This arm carries the right front motor of a folding quadcopter. Datum: hinge axis, x to the motor, y to the tail, z up from the eye's underside.

- Hinge: 2 mm pin; gap in the body from z -0.1 to 7.1. Arm opens 23° ahead of square and folds 110° back. From below, a cam pushes with 21 N; its wedge lies across the aircraft, 6.2 long, 1.25 high, with 50° flanks. It must hold the arm against either stop.
- Motor: centre (76.5, -2.4), face z 6, base 16.8, three M1.6 on a 9 circle, screwed from below. Thrust 1.1 N.
- Three 0.9 leads, plug 5.8 x 1.4, run hidden into the body.
- A cover closes the underside up to z 1.2, with 1.4 x 5 thread-forming screws at (27, -2.4) and (56, -2.4); its tubes rise to z 2.3 round these and to z 5 round the motor screws. Its leg passes up 6 N at (84, -9) in a hard landing.
- Hanging blades pass at z 13.

100,000 a year, as light as possible.

Hidden leads and low mass suggest a channel open at the bottom, which also moulds without slides. I use PA6-GF30 with 1.0 walls.

The beam is 8.2 wide and rises to z 11.2, under the blades. Near the hinge it ramps down to 7 to enter the body. That root is the critical place: the landing gives 6 x 69 = 414 N mm, about 28 MPa in the channel alone, which glass-filled nylon carries.

The eye has a 7.6 hub with a 2.1 bore. Between hub and outer wall there is about 1.7 for the leads to pass round, and two ribs tie the hub to the wall on the side they leave free. Two grooves in the hub's underside take the cam. Each lies 9° beyond its stop, so the wedge rests on a flank and keeps pushing the arm home.

The pod has a recess for the motor's base, and a 2.6 x 6.6 window in its floor lets the plug through. A short beak beyond the pod covers the top of the leg.

The part in CadQuery (millimetres):

```python
"""Front arm right."""

import math
import cadquery as cq

WALL = 1.0
DRAFT = 1.0
SLOPE = math.tan(math.radians(DRAFT))
PLAY = 0.2
LEAD_IN = 0.3
NYLON_PILOT_D = 1.2
BOSS_D = 3.2
LONG_SCREW = 5
TIP_ROOM = 0.6
FRONT_OPEN = -23
FOLD = 110
EYE_R, EYE_H, HUB_D = 6.5, 7, 7.6
HINGE_PLAY = 0.1  # on the pin, and at each face of the eye
PIN_D = 2
HUB_RIBS, HUB_RIB_T = (35, 95), 1.4  # angles from the arm, on the side that the leads leave free
CAM_GAP = 0.5
RIDGE_L, RIDGE_H, RIDGE_TIP, RIDGE_FLANK = 6.2, 1.25, 0.4, 50
RIDGE_RISE = math.tan(math.radians(RIDGE_FLANK))
GROOVE_PAST = 9  # each groove lies this angle beyond its stop, so the cam rests on a flank and presses the arm against the stop
GROOVE_SINK = 0.3  # under the ridge's tip
GROOVE_WIDER = RIDGE_L / 2 * math.sin(math.radians(GROOVE_PAST)) - GROOVE_SINK / RIDGE_RISE
BEAM_HALF, COVER_T = 4.1, 1.2
FRONT_MOTOR, FRONT_BEAM_Y, FRONT_H, FRONT_EDGE, FRONT_FLARE = (76.5, -2.4), -2.4, 11.2, 0.8, 14
FRONT_RAMP, RAMP_SKEW = 16.6, 20
FRONT_ARM_SCREWS = (27, 56)
FRONT_SEAT_Z = 1.3  # where their heads bear
MOTOR_CLEAR_D = 1.8
POD_R, POD_H, MOTOR_Z = 9.8, 6.5, 4
FRONT_POD_RISE = 2  # the front pods are this much deeper, so that a hanging blade passes 2 over its beam
LEAD_SLOT = 3.6
PLUG_WINDOW = (-7.6, -5, -3.3, 3.3)  # in the pod's floor: the motor's plug, 5.8 x 1.4, drops through it
BEAK_ANGLE, BEAK_L, BEAK_HALF, BEAK_H = -29, 14, 4.7, 5.4
BEAK_BLEND_X, BEAK_ROOT_HALF = 10.4, 7.8  # its sides sweep out into the pod
MOTOR_BASE_D = 16.8
MOTOR_BOLT_R, MOTOR_BOLTS = 4.5, (0, 120, 240)  # M1.6 on a 9 circle


def oblong(x0, x1, y0, y1, r=0):
    return [(x0, y0, r), (x1, y0, r), (x1, y1, r), (x0, y1, r)]


def moved(corners, inset):
    """The outline with its sides moved inward."""
    sides = []
    for a, b in zip(corners, corners[1:] + corners[:1]):
        way = cq.Vector(b[0] - a[0], b[1] - a[1]).normalized()
        sides.append((cq.Vector(a[0] - way.y * inset, a[1] + way.x * inset), way))
    out = []
    for (p, u), (q, v), (_, _, r) in zip(sides[-1:] + sides[:-1], sides, corners):
        turn = u.cross(v).z
        point = p + u * ((q - p).cross(v).z / turn)
        out.append((point.x, point.y, r and max(r - inset * math.copysign(1, turn), 0.3)))
    return out


def ring(corners, z):
    """The closed outline at height z, its corners rounded."""
    points, runs = [cq.Vector(x, y) for x, y, _ in corners], []
    for before, here, after, (_, _, r) in zip(points[-1:] + points[:-1], points, points[1:] + points[:1], corners):
        u, v = (before - here).normalized(), (after - here).normalized()
        half = u.getAngle(v) / 2
        reach = r / math.tan(half)
        runs.append((here + u * reach, here + (u + v).normalized() * (r / math.sin(half) - r), here + v * reach, r))
    outline = cq.Workplane("XY", origin=(0, 0, z)).moveTo(runs[0][0].x, runs[0][0].y)
    for (_, middle, end, r), following in zip(runs, runs[1:] + runs[:1]):
        if r:
            outline = outline.threePointArc(middle, end)
        outline = outline.lineTo(following[0].x, following[0].y)
    return outline.close().val()


def stack(corners, *levels):
    """A solid through one outline at several levels, each (z, inset)."""
    return cq.Workplane(obj=cq.Solid.makeLoft([ring(moved(corners, inset), z) for z, inset in levels], True))


def drafted(corners, root, tip, slope=SLOPE):
    """A rib, pad or pocket that has this outline at z = tip and widens toward z = root."""
    return stack(corners, (root, -abs(tip - root) * slope), (tip, 0))


def post(x, y, d, root, tip, slope=SLOPE * 0.6):
    """A round boss or cored hole of diameter d at z = tip, widening toward z = root."""
    length, start, way = abs(tip - root), cq.Vector(x, y, root), cq.Vector(0, 0, math.copysign(1, tip - root))
    return cq.Workplane(obj=cq.Solid.makeCone(d / 2 + length * slope, d / 2, length, start, way))


def bore(x, y, d, z0, z1):
    return cq.Workplane("XY", origin=(x, y, z0)).circle(d / 2).extrude(z1 - z0)


def pilot(x, y, d, mouth, end):
    """A blind hole for a screw or a pin, with a lead-in."""
    return bore(x, y, d, mouth, end).union(post(x, y, d, mouth, mouth + math.copysign(LEAD_IN, end - mouth), 0.6))


def across_y(profile, half):
    """A prism along y of a profile in x and z."""
    return cq.Workplane("XZ").polyline(profile).close().extrude(half, both=True)


def ridge(length, wider=0):
    """The detent's wedge, along x, standing on z = 0."""
    tip, run = RIDGE_TIP / 2 + wider, RIDGE_H / RIDGE_RISE
    profile = [(-tip - run, 0), (tip + run, 0), (tip, RIDGE_H), (-tip, RIDGE_H)]
    return cq.Workplane("YZ").polyline(profile).close().extrude(length / 2, both=True)


def turned(body, angle):
    return body.rotate((0, 0, 0), (0, 0, 1), angle)


def on_pod(body):
    return body.translate((*FRONT_MOTOR, 0))


BEAM_END = FRONT_MOTOR[0] - 5
BEAM_PLAN = [
    (-EYE_R, -EYE_R, 6.3),
    (BEAM_END, FRONT_BEAM_Y - BEAM_HALF, 0),
    (BEAM_END, FRONT_BEAM_Y + BEAM_HALF, 0),
    (FRONT_FLARE, FRONT_BEAM_Y + BEAM_HALF, 3),
    (1.5, EYE_R, 6),
    (-EYE_R, EYE_R, 6.3),
]
BEAK = [(5, -BEAK_ROOT_HALF, 0), (BEAK_BLEND_X, -BEAK_HALF, 4), (BEAK_L, -BEAK_HALF, 1.3), (BEAK_L, BEAK_HALF, 1.3), (BEAK_BLEND_X, BEAK_HALF, 4), (5, BEAK_ROOT_HALF, 0)]
POD_TOP, POD_SEAT = POD_H + FRONT_POD_RISE, MOTOR_Z + FRONT_POD_RISE


def beam(wall):
    """An arm's beam and eye, or the lead channel that far inside them."""
    length = FRONT_MOTOR[0]
    knee, rise, pod_end = FRONT_H - FRONT_EDGE - wall * 0.6, FRONT_H - EYE_H, length - POD_R + 0.6 - wall * 0.4
    root_ramp = across_y([(-30, EYE_H - wall), (wall * 0.4, EYE_H - wall), (wall * 0.4 + 2.3 * rise, EYE_H - wall + 2 * rise), (-30, 20)], 20)
    low = POD_TOP - 0.2 - wall
    pod_ramp = across_y([(pod_end - 10, low + 5), (pod_end, low), (length + 9, low), (length + 9, 20)], 20)
    return (
        stack(BEAM_PLAN, (0 if wall else COVER_T, wall), (knee, wall + knee * SLOPE), (FRONT_H - wall, wall * 0.6 + knee * SLOPE + FRONT_EDGE))
        .cut(turned(root_ramp, -RAMP_SKEW).translate((FRONT_RAMP, 0, 0)))
        .cut(pod_ramp)
    )


def beak(wall):
    top = POD_TOP
    ramp = across_y([(7.6, top - wall * 1.1), (BEAK_L + 1, BEAK_H - 0.4 - wall * 1.1), (BEAK_L + 1, top + 2), (0, top + 2), (0, top - wall * 1.1)], 9)
    body = stack(BEAK, (0 if wall else COVER_T, wall), (top, wall + 0.13)).cut(ramp)
    return on_pod(turned(body, BEAK_ANGLE))


def lead_ways():
    """Where the leads leave the eye, where they enter the pod, and the window for their plug."""
    eye = drafted([(-3, -2.5, 0), (-3, 2.5, 0), (-3.4, 8, 0), (-9, 8, 0), (-9, -8, 0), (-3.4, -8, 0)], 0, EYE_H - WALL)
    pod = drafted(oblong(-POD_R - 1.5, -5.5, -LEAD_SLOT / 2, LEAD_SLOT / 2), 0, POD_TOP - 0.2 - WALL)
    window = drafted(oblong(*PLUG_WINDOW, 0.5), 0, POD_SEAT + 0.3)
    return eye, on_pod(pod), on_pod(window)


def detent_grooves():
    """In the hub's face, for the open and the folded arm."""
    groove = ridge(HUB_D + 0.4, GROOVE_WIDER).translate((0, 0, GROOVE_SINK - CAM_GAP))
    return [turned(groove, -angle) for angle in (FRONT_OPEN - GROOVE_PAST, FRONT_OPEN + FOLD + GROOVE_PAST)]


def make_front_arm_right():
    boss_z, hub = FRONT_SEAT_Z + WALL, post(0, 0, HUB_D, EYE_H, 0)

    room = beam(WALL).union(beak(WALL))
    room = room.cut(on_pod(post(0, 0, 2 * POD_R - 0.2, POD_TOP + 1, -1)))
    room = room.union(on_pod(post(0, 0, 2 * (POD_R - WALL), 0, POD_SEAT - WALL)))
    for way in lead_ways():
        room = room.union(way)
    room = room.cut(hub)
    for x in FRONT_ARM_SCREWS:
        room = room.cut(post(x, FRONT_BEAM_Y, BOSS_D - 0.2, FRONT_H, boss_z))
    rib = drafted(oblong(HUB_D / 2 - 0.5, 2 * EYE_R, -HUB_RIB_T / 2, HUB_RIB_T / 2), EYE_H, COVER_T + PLAY)
    for angle in HUB_RIBS:
        room = room.cut(turned(rib, -angle))  # tie the hub to the wall

    motor_seat = on_pod(post(0, 0, MOTOR_BASE_D + PLAY, POD_TOP + 1, POD_SEAT))
    motor_holes = (
        cq.Workplane("XY", origin=(*FRONT_MOTOR, -1))
        .circle(2)
        .polarArray(MOTOR_BOLT_R, 0, 360, len(MOTOR_BOLTS))
        .circle(MOTOR_CLEAR_D / 2)
        .extrude(FRONT_H + 2)
    )
    piece = (
        beam(0)
        .union(on_pod(post(0, 0, 2 * POD_R - 0.2, COVER_T, POD_TOP, SLOPE)))
        .union(hub)
        .union(beak(0))
        .cut(room)
        .cut(motor_seat)
    )
    for x in FRONT_ARM_SCREWS:
        piece = piece.cut(pilot(x, FRONT_BEAM_Y, NYLON_PILOT_D, boss_z, FRONT_SEAT_Z + LONG_SCREW + TIP_ROOM))
    piece = piece.cut(bore(0, 0, PIN_D + HINGE_PLAY, -1, FRONT_H + 1)).cut(motor_holes)
    for groove in detent_grooves():
        piece = piece.cut(groove)
    return piece


result = make_front_arm_right()
```
